- The fixed pivot of a vacuum robot's elbow. The forearm turns on it, and it holds a pulley on top that must not turn.
- Datum: the underside of the link's 8 mm floor, on the elbow's axis. The floor has a Ø28 H7 hole and six M4 threads at 21 mm radius. Below it a cover leaves 7.5 mm of depth.
- Two 25 x 37 x 7 mm bearings, the lower from 9.25 mm and the upper ending at 45.4 mm. A 22.15 mm spacer stands between their inner rings. A belt flange turns with the lower one and reaches 0.7 mm below it.
- The pulley's sleeve presses on the upper inner ring. Its Ø25 socket is 3.5 mm deep, with three vented M4 screws and a 5 mm dowel with an air flat, all at 7.5 mm radius. Torque up to 20 N m.
- Side load 890 N at 19.75 mm, plus 20 N m of tilt.
- High vacuum, 80 °C bake; 150 a year.

Everything is on one axis, so the post is turned in one piece from 304 stainless and passivated for the vacuum.

A Ø56 foot, 6 mm thick, bolts up under the floor and leaves 1.5 mm to the cover. Six countersunk M4 screws keep its underside flush. A Ø27.98 pilot centres the post in the floor and ends in a shoulder at 9.25 mm. That holds the lower bearing 1.25 mm above the floor, so the belt flange turns 0.55 mm clear.

Above the shoulder the post is Ø25 for both bearings. The root groove is the weakest place, Ø24.6: 890 N x 10.5 mm plus 20 N m makes 29 N m, or 20 MPa in bending.

The post ends at 48.1 mm. It enters the pulley's socket by 2.7 mm, which centres the pulley, and leaves 0.8 mm at the bottom, so the screws clamp the bearings and not the post. The dowel sets the pulley's angle.

The model, in FreeCAD:

```python
"""Elbow post."""

import math
import FreeCAD as App
import Part
from FreeCAD import Vector

PITCH = {3: 0.5, 4: 0.7, 5: 0.8, 6: 1, 10: 1.5}
CLEAR = {3: 3.4, 4: 4.5, 5: 5.5, 6: 6.6, 8: 9}
SLIP = 0.02  # off the diameter of the pilot
DOWEL_GRIP = 0.02
DOWEL_SUNK = 8
NIP = 0.8  # gap that stays beside each clamped bearing stack, more than the stack's tolerance
PRELOAD = 0.1  # by which the inner rings of each pair of bearings are drawn together, their play included
UNDERCUT_W = 1.1
UNDERCUT_DEPTH = 0.2
BEARINGS = {"6812": (60, 78, 10), "6004": (20, 42, 12), "6805": (25, 37, 7), "6803": (17, 26, 5)}
LINK_Z = 554
FOREARM_Z = 597.5
LINK_FLOOR = 8
PULLEY_LIFT = 1.25
JOINT_D, _, JOINT_B = BEARINGS["6805"]
JOINT_HUB_D = 56
JOINT_PILOT_D = 28
JOINT_FOOT_BOLT_R = 21
ELBOW_FOOT_T = 6
FIXED_BOLT_R = 7.5
FIXED_SOCKET = 3.5
ELBOW_BEARING_Z = (LINK_Z + LINK_FLOOR + PULLEY_LIFT, FOREARM_Z + 2 - JOINT_B)
ELBOW_CLAMP_Z = ELBOW_BEARING_Z[1] + JOINT_B - PRELOAD  # top of the upper inner ring
UP = App.Rotation()
DOWN = App.Rotation(Vector(1, 0, 0), 180)


def polar(r, angle):
    return r * math.cos(math.radians(angle)), r * math.sin(math.radians(angle))


def circle_of(r, count, start=0):
    return [polar(r, start + 360 * k / count) for k in range(count)]


def on(points, z=0, way=UP):
    """Places on a level face; their z points out of it."""
    return [App.Placement(Vector(x, y, z), way) for x, y in points]


def cut_at(shape, places, tool):
    return shape.cut([tool.transformed(place.toMatrix()) for place in places])


def drill(shape, places, d, depth):
    return cut_at(shape, places, Part.makeCylinder(d / 2, depth, Vector(0, 0, -depth)))


def dowel_seat(shape, places, d, depth):
    """Reamed tight; the pilot drill goes deeper."""
    shape = drill(shape, places, d - DOWEL_GRIP, depth)
    return drill(shape, places, d - 0.2, depth + 1)


def tap(shape, places, m, depth):
    """Blind threads, with the core drill three pitches deeper."""
    shape = drill(shape, places, m, depth)
    return drill(shape, places, m - PITCH[m], depth + 3 * PITCH[m])


def countersink(shape, places, m, depth):
    """For ISO 10642 heads."""
    shape = drill(shape, places, CLEAR[m], depth)
    return cut_at(shape, places, Part.makeCone(m / 2, 1.12 * m, 0.62 * m, Vector(0, 0, -0.62 * m)))


def section(*corners):
    """Half section of a turned piece, from corners (radius, z) or (radius, z, chamfer)."""
    spots = [Vector(corner[0], 0, corner[1]) for corner in corners]
    points = []
    for k, corner in enumerate(corners):
        here = spots[k]
        if corner[2:]:
            for other in (spots[k - 1], spots[(k + 1) % len(spots)]):
                points.append(here + (other - here).normalize() * corner[2])
        else:
            points.append(here)
    return Part.Face(Part.makePolygon(points + points[:1]))


def undercut(r, low, high, depth=UNDERCUT_DEPTH):
    """Corners of a relief groove in a shaft, upward."""
    return (r, low), (r - depth, low), (r - depth, high), (r, high)


FIXED_SCREWS, FIXED_DOWEL = circle_of(FIXED_BOLT_R, 3, 60), [(FIXED_BOLT_R, 0)]
JOINT_FOOT_SCREWS = circle_of(JOINT_FOOT_BOLT_R, 6)


def joint_post(foot_t, floor, top):
    """z = 0 seats under the link's floor."""
    pilot, shoulder = JOINT_PILOT_D / 2 - SLIP / 2, floor + PULLEY_LIFT
    profile = section((0, -foot_t), (JOINT_HUB_D / 2, -foot_t, 0.5), (JOINT_HUB_D / 2, 0, 0.3), (pilot, 0), (pilot, shoulder, 0.3),
                      *undercut(JOINT_D / 2, shoulder, shoulder + UNDERCUT_W)[1:], (JOINT_D / 2, top, 0.5), (0, top))
    post = profile.revolve(Vector(0, 0, 0), Vector(0, 0, 1), 360)
    return countersink(post, on(JOINT_FOOT_SCREWS, -foot_t, DOWN), 4, foot_t)


top = ELBOW_CLAMP_Z + FIXED_SOCKET - NIP - LINK_Z
post = joint_post(ELBOW_FOOT_T, LINK_FLOOR, top)
post = tap(post, on(FIXED_SCREWS, top), 4, 8)
post = dowel_seat(post, on(FIXED_DOWEL, top), 5, DOWEL_SUNK)

result = post
Part.show(result)
```
